We need the piece that holds the front ball bearing of a servo motor in its bracket and closes the motor's face around the shaft. 30,000 a year.

Stations count backward from the mounting face.
- Bearing: 47 outside, front face at 5.
- Bracket recess: 66 across, floor at 6.9, open to the front. Four M4 threads on a 58 circle at 30, 90, 210 and 270°, seen from behind.
- Turning with the shaft: a splash ring, 21.5 across from -2 to 0.6 and 26 across from 0.6 to 1.8; a circlip that sweeps 27 across from 3.8 to 5.
- Nothing may stand ahead of -3, screw heads included, since the customer's hub runs there.

The shaft pushes the bearing's outer ring forward with up to 232 N. The face is visible, sees drips and reaches about 100 °C.

The outer ring must be clamped every time, so the retainer may not bottom in the recess. Its turned back ends at 6.5, which leaves 0.4 mm to the floor while the clamping face bears on the ring.

A die casting in A380 suits this dished shape. Only the back, the rim and the surfaces at bearing and splash ring are turned. A 47.06 bore, 1.5 deep, centres it on the bearing, so the rim can be 65.4 and stay loose in the recess.

The rim under the screws is 4 thick and starts at 2.5. M4 heads, 4 high, then end at -1.5, behind the limit. Four screws at 0.7 N m give about 3.5 kN against 232 N.

The middle rises as a 49 mm boss to -3. Its 22 mm bore leaves 0.25 around the splash ring. Behind the 3 mm front wall it is hollow, about 41 across, so ring and circlip turn free.

The part in CadQuery (millimetres):

```python
"""Bearing retainer."""

import math
import cadquery as cq

PILOT_H = 3
FACE_AT = 2.5
FACE_T = 4
BOSS_D = 49
BOSS_R = 1.5
FACE_PCD, FACE_ANGLES, FACE_HOLE = 58, (30, 90, 210, 270), 4.5
FACE_BORE = 22
CORE_DRAFT = 2
STOCK = 0.5
CAST_R = 1
SLIP = 0.03
FRONT_BEARING, FRONT_BEARING_AT = (20, 47, 14, 28.6), 5  # 6204
FACE_WALL = 3
FACE_RIM_D = 65.4
FRONT_LIP_D = 41


def polar(r, angle):
    return r * math.cos(math.radians(angle)), r * math.sin(math.radians(angle))


FACE_SCREWS = [polar(FACE_PCD / 2, a) for a in FACE_ANGLES]


def turned(*points):
    """A round piece from half its section, through (radius, z) or (radius, z, corner radius)."""
    section = cq.Sketch().polygon([p[:2] for p in (*points, points[0])])
    for u, v, radius in (p for p in points if len(p) == 3):
        section = section.reset().vertices(cq.NearestToPointSelector((u, v, 0))).fillet(radius)
    return cq.Workplane("XZ").placeSketch(section.reset()).revolve(360, (0, 0, 0), (0, 1, 0))


def retainer_casting():
    """The retainer as it leaves the die; z = 0 is the ring under the screw heads, 2.5 behind the mounting face."""
    front, clamp, lip_r = -PILOT_H - FACE_AT, FRONT_BEARING_AT - FACE_AT, FRONT_LIP_D / 2
    body = turned(
        (FACE_BORE / 2 - 0.6, front),
        (BOSS_D / 2, front, BOSS_R),
        (BOSS_D / 2 + 0.25, 0, 0.7),
        (FACE_RIM_D / 2 + STOCK, 0),
        (FACE_RIM_D / 2 + STOCK - 0.2, FACE_T + STOCK),
        (FRONT_BEARING[1] / 2 - 0.4, FACE_T + STOCK),
        (FRONT_BEARING[1] / 2 - 0.5, clamp + STOCK, CAST_R / 2),
        (lip_r + 0.2, clamp + STOCK),
        (lip_r - 0.2, front + FACE_WALL, CAST_R),
        (FACE_BORE / 2 - 0.3, front + FACE_WALL),
    )
    holes = (
        cq.Workplane("XY")
        .pushPoints(FACE_SCREWS)
        .circle(FACE_HOLE / 2)
        .extrude(FACE_T + STOCK, taper=-2 * CORE_DRAFT)
    )
    return body.cut(holes)


def retainer_bore():
    """The retainer's turned inside, as (radius, z): it centres on the bearing and clamps its outer ring."""
    r, clamp = (FRONT_BEARING[1] + 2 * SLIP) / 2, FRONT_BEARING_AT - FACE_AT
    return [(r + 0.3, FACE_T), (r, FACE_T - 0.3), (r, clamp), (FACE_BORE / 2, clamp), (FACE_BORE / 2, -PILOT_H - FACE_AT)]


# the turned bore, face and rim bound what is left of the casting
machined = turned(
    *retainer_bore(),
    (FACE_RIM_D / 2, -PILOT_H - FACE_AT),
    (FACE_RIM_D / 2, FACE_T - 0.3),
    (FACE_RIM_D / 2 - 0.3, FACE_T),
)

result = retainer_casting().intersect(machined)
```
